- Carries a lantern's glass and lamp, and rises and tips with them. Datum: the collar's flat top, where the plate lands, on the upright axis.
- The collar has a throat 29.8 mm across at the datum, tapering upward for 2.6 mm. Below, it is 45 mm across.
- The glass stands on a rim 64.8 mm outside and 61.2 mm inside. It must stay centred when tipped 70° back.
- A lamp pedestal with a 45 mm flange is welded centrally on top.
- Two guard wires, 1.8 mm thick, have upright feet centred 36.4 mm from the axis, 4.8 to 11 mm up. They cross about 39 mm up, and the inner one lies on the glass there.
- A 2.5 mm crank bar, 25 mm behind the axis and 1.65 mm below the datum, lifts the plate with up to 9 N. While lifting, the bar moves 2.4 mm front to back.
- Indoor use, painted. Make 50,000 a year.

The plate is a shallow dish of 0.4 mm DC01, drawn and pierced. Its central hole is 31 mm, which clears the collar's throat by 0.6 mm all round.

The glass rests on a raised ledge 4.5 mm up. A wall round the ledge stands 2.7 mm higher and keeps the glass's foot centred when the plate is tipped. It is too low to hold the glass alone: 80 mm tall on a foot of 32.4 mm radius, the glass would topple past about 40°. From there it leans on the guard wires. The wall's edge is curled to 71 mm across. That stiffens it and gives the guard wires a face to be welded to.

The hinge is a 12 mm wide tab of the same sheet, curled round the crank bar in a die. Its eye is 3 mm high but 5.5 mm long, so the bar can move front to back as it swings. Without that length the lift would jam against the collar's throat or the glass.

Eight 3 mm holes ring the pedestal's flange.

The part in FreeCAD (millimetres):

```python
"""Globe plate."""

import FreeCAD as App
import Part
from FreeCAD import Vector
from math import copysign, cos, tan

T = 0.4
PLATE_R, GLOBE_SEAT = 35.5, 4.5
PLATE = [(0, T, 0), (28.2, T, 1.5), (30, GLOBE_SEAT, 0.9), (32.9, GLOBE_SEAT, 0.5), (33.1, 7.2, 1), (PLATE_R, 7.2, 1.2), (PLATE_R, 4.8, 1), (PLATE_R - 1.4, 4.8, 0)]
PLATE_HOLE = 31
AIR_HOLE, AIR_HOLE_R, AIR_HOLES = 3, 24.5, 8
TAB_GAP = 1
BAR_Y = 25
HINGE_W, HINGE_R, HINGE_SLOT = 12, 1.5, 2.5  # the plate's tab that is curled round the crank, with room for its swing
HINGE = [(BAR_Y + 1, 0, 0), (BAR_Y - HINGE_R, 0, HINGE_R), (BAR_Y - HINGE_R, -2 * HINGE_R, HINGE_R), (BAR_Y + HINGE_SLOT + HINGE_R, -2 * HINGE_R, HINGE_R), (BAR_Y + HINGE_SLOT + HINGE_R, -0.7, 0)]


def shifted(rows, d):
    """The rows moved d to their right."""
    ways = [(Vector(*b[:2]) - Vector(*a[:2])).normalize() for a, b in zip(rows, rows[1:])]
    moved = []
    for (x, y, r), u, v in zip(rows, ways[:1] + ways, ways + ways[-1:]):
        mitre = (u + v) * (d / (1 + u.dot(v)))
        moved.append((x + mitre.y, y - mitre.x, r and max(r + d * copysign(1, u.cross(v).z), 0)))
    return moved


def outline(rows):
    """The closed outline through rows of (x, y, radius), rounded at its corners; the first of them is a sharp corner."""
    points = [Vector(x, y, 0) for x, y, _ in rows]
    edges, start = [], points[0]
    for a, b, c, row in zip(points, points[1:], points[2:] + points[:1], rows[1:]):
        way, onward = (b - a).normalize(), (c - b).normalize()
        r, half = row[-1], way.getAngle(onward) / 2
        reach = r * tan(half)
        end = b - way * reach
        if (end - start).Length > 1e-4:
            edges.append(Part.LineSegment(start, end).toShape())
        start = b + onward * reach
        if reach:
            middle = b + (onward - way).normalize() * (r / cos(half) - r)
            edges.append(Part.Arc(end, middle, start).toShape())
    edges.append(Part.LineSegment(start, points[0]).toShape())
    return Part.Wire(edges)


def strip(rows, t=T):
    """Section of a sheet that lies to the right of the rows."""
    return Part.Face(outline(rows + shifted(rows, t)[::-1]))


# the plate's section stands in XZ, the tab's in YZ
plate = strip(PLATE).rotated(Vector(0, 0, 0), Vector(1, 0, 0), 90).revolve(Vector(0, 0, 0), Vector(0, 0, 1), 360)

hole = Part.makeCylinder(PLATE_HOLE / 2, T)
tab_slot_w = HINGE_W + 2 * TAB_GAP
tab_slot = Part.makeBox(tab_slot_w, BAR_Y, T, Vector(-tab_slot_w / 2, 0, 0))
air_hole = Part.makeCylinder(AIR_HOLE / 2, T, Vector(AIR_HOLE_R, 0, 0))
air_holes = [
    air_hole.rotated(Vector(0, 0, 0), Vector(0, 0, 1), (i + 0.5) * 360 / AIR_HOLES)
    for i in range(AIR_HOLES)
]
tab = strip(HINGE).rotated(Vector(0, 0, 0), Vector(1, 1, 1), 120)
tab = tab.translated(Vector(-HINGE_W / 2, 0, 0)).extrude(Vector(HINGE_W, 0, 0))

result = plate.cut(hole.fuse(tab_slot)).cut(air_holes).fuse(tab).removeSplitter()
Part.show(result)
```
